A 3 mm wire rope pulls down on a sliding aluminium bar from beside it, and the two have to be joined at the bar's upper end. The bar's end is 45 mm in x by 30 mm in y, with an M8 thread in its middle, the datum. The rope ends in a threaded M5 stud, 8 mm long, that points up at x = 15.5, y = -22.5. Its worst pull is 1.7 kN. A fixed plate passes at y = -30 as the bar travels, and the rails on both sides stand at x = ±25.5. From each rail a plastic strip, 12 mm wide and centred on y = 0, reaches to x = ±16 in a groove of the bar that is 7 mm deep; the bar's end travels along these strips, and the rails themselves have 0.5 mm of play in x against the plate. It also passes an M10 bolt head on the plate, 18.5 mm over its corners and 6.4 mm high, which sits at x = -8 and can be set 6 mm either way in x. The right-hand bar is the mirror image of the left one; 50 joints are made a year in all. Fruit juice and hosing are to be expected.

The stud hangs 7.5 mm beyond the bar's edge, so a small bracket lying on the bar's end can carry it. I cut it by laser from S355, 8 mm thick, so that all 8 mm of the stud's thread are used.

A 9 mm hole takes the M8 screw, and the stud's hole is drilled and tapped M5 right through. The piece is flat and the thread goes through, so turning it over makes the other hand. It is zinc-plated after tapping, against the juice and the water.

Round the stud the outline has a radius of 5.5 mm. That leaves 3 mm of metal round the hole and 2 mm to the passing plate. The rest stays inside the bar's outline. At the bar's edge the bracket is about 15.4 mm wide, and 1,700 N × 7.5 mm bends it with 78 MPa, which is little for this steel.

The outline is drawn in to clear the bolt head and the strip. A fuller one, with corners at (-8, -8) and (6, 8) and no hollow, would pass the bolt head by 0.1 mm when that is set 6 mm toward the stud, and the strip by 0.6 mm, while the 9 mm hole lets the bracket shift by 0.5 mm, the bar has 0.5 mm of play in x between the strips, and the rails have as much again against the plate. So these corners lie at (-2, -4) and (4, 8), both with a radius of 4 mm. Between the first of them and the stud, the outline is also hollowed with a radius of 6 mm round (4, -25). The gap to the bolt head is 2.5 mm, against 1.5 mm of play, and that to the strip 1.5 mm, against 1 mm. The rest lets the bracket sit up to 2° askew on its one screw, so it is held square to the bar while that is tightened.

The part in CadQuery (millimetres):

```python
"""Rope anchor. Holds the rope on the top of a bar. z = 0 is at mid-thickness, so the bar's end lies at z = -4."""

import math
import cadquery as cq


def cos(angle):
    return math.cos(math.radians(angle))


def sin(angle):
    return math.sin(math.radians(angle))


LEG_Y = 290
BAR_SIZE = (45, 30)
STAGE_SIZE = (30, 35)
RAIL_GAP = 3
STAGE_DX = (BAR_SIZE[0] + STAGE_SIZE[0]) / 2 + RAIL_GAP
STAGE_IN = LEG_Y - STAGE_SIZE[1] / 2
SHEAVE = (STAGE_DX, 635)
SHEAVE_R = 25
ROPE_Y, ROPE_X = STAGE_IN - 5, (SHEAVE[0] - SHEAVE_R, SHEAVE[0] + SHEAVE_R)
ROPE_ANCHOR_T = 8
ROPE_STUD = (ROPE_X[0], ROPE_Y - LEG_Y)
# The negative radius is a hollow, which clears a bolt head on the plate
ROPE_ANCHOR_OUTLINE = [(-8, 8, 4), (-2, -4, 4), (4, -25, -6), (*ROPE_STUD, 5.5), (4, 8, 4)]


def wraps(circles):
    """For a line drawn taut anticlockwise round (u, v, r): the headings at which it meets and leaves each. A negative r is passed on its other side."""
    headings = []
    for a, b in zip(circles, circles[1:] + circles[:1]):
        du, dv = b[0] - a[0], b[1] - a[1]
        headings.append(math.degrees(math.atan2(dv, du) - math.asin((b[2] - a[2]) / math.hypot(du, dv))))
    return [(h0, h0 + (h1 - h0) % 360 if c[2] > 0 else h0 - (h0 - h1) % 360) for c, h0, h1 in zip(circles, headings[-1:] + headings, headings)]


def on_wheel(circle, heading):
    return (circle[0] + circle[2] * sin(heading), circle[1] - circle[2] * cos(heading))


def lobes(workplane, circles):
    """The outline taut round circles (u, v, r), anticlockwise."""
    arcs = [[on_wheel(c, h) for h in (a, (a + b) / 2, b)] for c, (a, b) in zip(circles, wraps(circles))]
    outline = workplane.moveTo(*arcs[-1][-1])
    for start, middle, end in arcs:
        outline = outline.lineTo(*start).threePointArc(middle, end)
    return outline.close()


result = (
    lobes(cq.Workplane("XY", origin=(0, 0, -ROPE_ANCHOR_T / 2)), ROPE_ANCHOR_OUTLINE)
    .moveTo(0, 0)
    .circle(9 / 2)
    .moveTo(*ROPE_STUD)
    .circle(5 / 2)
    .extrude(ROPE_ANCHOR_T)
)
```
